A 400 mm ball-shaped drone cage needs a foot that closes its open underside and lets it stand. Datum: the floor, and the ball's vertical axis.

Five stubs, 6 mm round and 16 mm long, come down from rings of the cage every 72 degrees. Their ends lie at radius 103.3 mm and 19.9 mm above the floor, and their axes rise outward at 31.7 degrees. Each goes in along its axis and has to be kept from pulling out, yet come free for repair. A battery of 105 x 36 mm passes up through the middle, lying flat.

The ball weighs 11 N and may be pushed down with 100 N, so about 22 N reaches each stub. No opening may exceed 150 square centimetres, and nothing may reach beyond 210 mm from the ball's centre, which is 187 mm up. Damp halls, knocks all day. We need 3,000 a year.

The battery is 111 mm across its corners, so the standing ring is 126 mm inside and 148 mm outside. That leaves about 7 mm at the corners and still closes the middle to 125 square centimetres.

Five spokes rise from the ring along the stubs' own axes and end in sockets 9.5 mm thick. Their 6.2 mm bores take 16 mm of stub with 0.1 mm of play a side. Behind each socket is an eye for a 2.5 mm cable tie, which loops round the stub's ring and can be cut for repair. Thin upright blades form lobes that break up the gaps between the spokes.

I mould it in PA6, which bends in a knock where a stiffer grade would crack. All the blades and sockets lie on one cone, so the mould can part there. Ring and spokes are cored from below to keep the walls even. The slanting bores are drilled afterwards in a jig.

The model, in CadQuery:

```python
"""Base."""

from math import asin, cos, degrees, radians, sin, sqrt, tan
import cadquery as cq

DRAFT = 1
NODE_R = 196.5
CENTRE_Z = 187
RING_R = 20
SIDES = 5
FIFTH = 360 / SIDES
EDGE = 4 * NODE_R / sqrt(58 + 18 * sqrt(5))
EDGE_HALF = degrees(asin(EDGE / 2 / NODE_R))
NODE_TILT = degrees(asin(EDGE / 2 / sin(radians(FIFTH / 2)) / NODE_R))
STUB_TILT = NODE_TILT + EDGE_HALF
BAR_R = NODE_R * cos(radians(EDGE_HALF)) + RING_R * sin(radians(EDGE_HALF))
FOOT_R, FOOT_W, FOOT_WAIST, FOOT_WALL = 68.5, 11, 2, 2.4
SOCKET_D, SOCKET_BORE, SOCKET_L = 9.5, 6.2, 16
SOCKET_DEPTH = 15.95  # the stub seats in the drill's cone
BLADE_T, BLADE_UP, BLADE_DOWN = 1.8, 2.5, 5
BAND_R, LOBE_R, LOBE_ROOT, LOBE_TIP = 99, 142, 13.5, 4.2
TIE_W = 2.5
TIE_R = 100
SOCKET_R = BAR_R * sin(radians(STUB_TILT))
SOCKET_Z = CENTRE_Z - BAR_R * cos(radians(STUB_TILT))


def polar(r, angle, z=0):
    return cq.Vector(r * cos(radians(angle)), r * sin(radians(angle)), z)


def fifths(part):
    """The part at each of the five azimuths."""
    return [part.rotate((0, 0, 0), (0, 0, 1), i * FIFTH) for i in range(SIDES)]


SOCKET = cq.Location((SOCKET_R, 0, SOCKET_Z), (0, 1, 0), 90 - STUB_TILT)  # z along the bore, from the stub's end


def base_cone(r):
    """Height of the cone in which the sockets and the surround lie."""
    return SOCKET_Z + (r - SOCKET_R) * tan(radians(STUB_TILT))


def blade_side(extra=0):
    """One side of a thin upright wall, thickest at the cone."""
    half, up, down, lean = BLADE_T / 2 + extra, BLADE_UP + extra, BLADE_DOWN + extra, tan(radians(2 * DRAFT))
    return [(half - down * lean, -down), (half, 0), (half - up * lean, up)]


def blade_section():
    side = blade_side()
    return side + [(-x, z) for x, z in side[::-1]]


def straight_blade(start, end):
    """From one (radius, azimuth) on the cone to another."""
    a, b = (polar(r, azimuth, base_cone(r)) for r, azimuth in (start, end))
    along = cq.Vector(b.x - a.x, b.y - a.y, 0).normalized()
    plane = cq.Plane(origin=a, xDir=cq.Vector(0, 0, 1).cross(along), normal=along)
    section = cq.Workplane(plane).polyline(blade_section()).close().val()
    return cq.Workplane(obj=cq.Solid.extrudeLinear(section, [], b - a))


def curved_blade(r, middle, half_angle):
    return (
        cq.Workplane("XZ")
        .polyline([(r + x, base_cone(r) + z) for x, z in blade_section()])
        .close()
        .revolve(2 * half_angle, (0, 0, 0), (0, 1, 0))
        .rotate((0, 0, 0), (0, 0, 1), middle - half_angle)
    )


def knuckle(r, azimuth):
    """The round post at which two blades meet."""
    side = blade_side(0.3)
    return (
        cq.Workplane("XZ")
        .polyline([(0, side[0][1]), *side, (0, side[-1][1])])
        .close()
        .revolve(360, (0, 0, 0), (0, 1, 0))
        .translate(polar(r, azimuth, base_cone(r)))
    )


def spoke_hollows():
    """What cores a spoke and its socket from below, and the eye for the tie between them."""
    def upright(r):
        return cq.Plane(origin=(r, 0, base_cone(r)), xDir=(0, 1, 0), normal=(1, 0, 0))

    def section(plane, points):
        return cq.Workplane(plane).polyline(points).close().val()

    points = [(-2.6, -8), (2.6, -8), (2.2, 2.4), (-2.2, 2.4)]
    channel = cq.Solid.makeLoft([section(upright(r), points) for r in (FOOT_R + 0.5, TIE_R - 4)], True)

    sections = []
    socket_end = cq.Plane(SOCKET * cq.Location((0, 0, SOCKET_L - 2.5), (0, 0, 1), 90))
    for plane, stretch in ((upright(TIE_R + 3), 1 / cos(radians(STUB_TILT))), (socket_end, 1)):
        sections.append(section(plane, [(-1.6, -6 * stretch), (1.6, -6 * stretch), (1.3, 1.6 * stretch), (-1.3, 1.6 * stretch)]))
    slit = cq.Solid.makeLoft(sections, True)

    # the eye narrows upward to its nominal size
    height = 6 + 8
    spread = 2 * height * tan(radians(DRAFT))
    eye = (
        cq.Workplane("XY", origin=(TIE_R - 0.8, 0, base_cone(TIE_R) - 8))
        .rect(1.6 + spread, TIE_W + 0.5 + spread)
        .extrude(height, taper=DRAFT)
    )
    return [cq.Workplane(obj=channel), cq.Workplane(obj=slit), eye]


def base_as_moulded():
    middle = FIFTH / 2
    spoke = (
        cq.Workplane(cq.Plane(SOCKET))
        .workplane(offset=SOCKET_L)
        .circle(SOCKET_D / 2)
        .extrude(-(SOCKET_L + (SOCKET_R - FOOT_R + 1) / cos(radians(STUB_TILT))))
        .union(curved_blade(BAND_R, 0, middle - LOBE_ROOT))
    )

    lobe = curved_blade(LOBE_R, middle, LOBE_TIP).union(straight_blade((FOOT_R + 3, middle), (LOBE_R, middle)))
    for side in (1, -1):
        root, tip = (BAND_R, middle + side * LOBE_ROOT), (LOBE_R, middle + side * LOBE_TIP)
        lobe = lobe.union(straight_blade(root, tip)).union(knuckle(*root)).union(knuckle(*tip))

    base = cq.Workplane("XZ").moveTo(FOOT_R, FOOT_WAIST).circle(FOOT_W / 2).revolve(360, (0, 0, 0), (0, 1, 0))
    for part in fifths(spoke) + fifths(lobe):
        base = base.union(part)
    base = base.cut(cq.Workplane("XY", origin=(0, 0, -50)).box(400, 400, 50, centered=(True, True, False)))

    for hollow in spoke_hollows():
        for part in fifths(hollow):
            base = base.cut(part)

    # the ring is hollow from below
    r = FOOT_W / 2 - FOOT_WALL
    ring_hollow = (
        cq.Workplane("XZ")
        .moveTo(FOOT_R - r, FOOT_WAIST + 0.2)
        .lineTo(FOOT_R - r - 0.2, -1)
        .lineTo(FOOT_R + r + 0.2, -1)
        .lineTo(FOOT_R + r, FOOT_WAIST + 0.2)
        .threePointArc((FOOT_R, FOOT_WAIST + r), (FOOT_R - r, FOOT_WAIST + 0.2))
        .close()
        .revolve(360, (0, 0, 0), (0, 1, 0))
    )
    return base.cut(ring_hollow)


r, floor = SOCKET_BORE / 2, SOCKET_L - SOCKET_DEPTH
bore = (
    cq.Workplane("XZ")
    .polyline([(0, floor - r * tan(radians(31))), (r, floor), (r, SOCKET_L - 0.4), (r + 0.4, SOCKET_L), (0, SOCKET_L)])
    .close()
    .revolve(360, (0, 0, 0), (0, 1, 0))
)
base = base_as_moulded()
for part in fifths(cq.Workplane(obj=bore.val().moved(SOCKET))):
    base = base.cut(part)

result = base
```
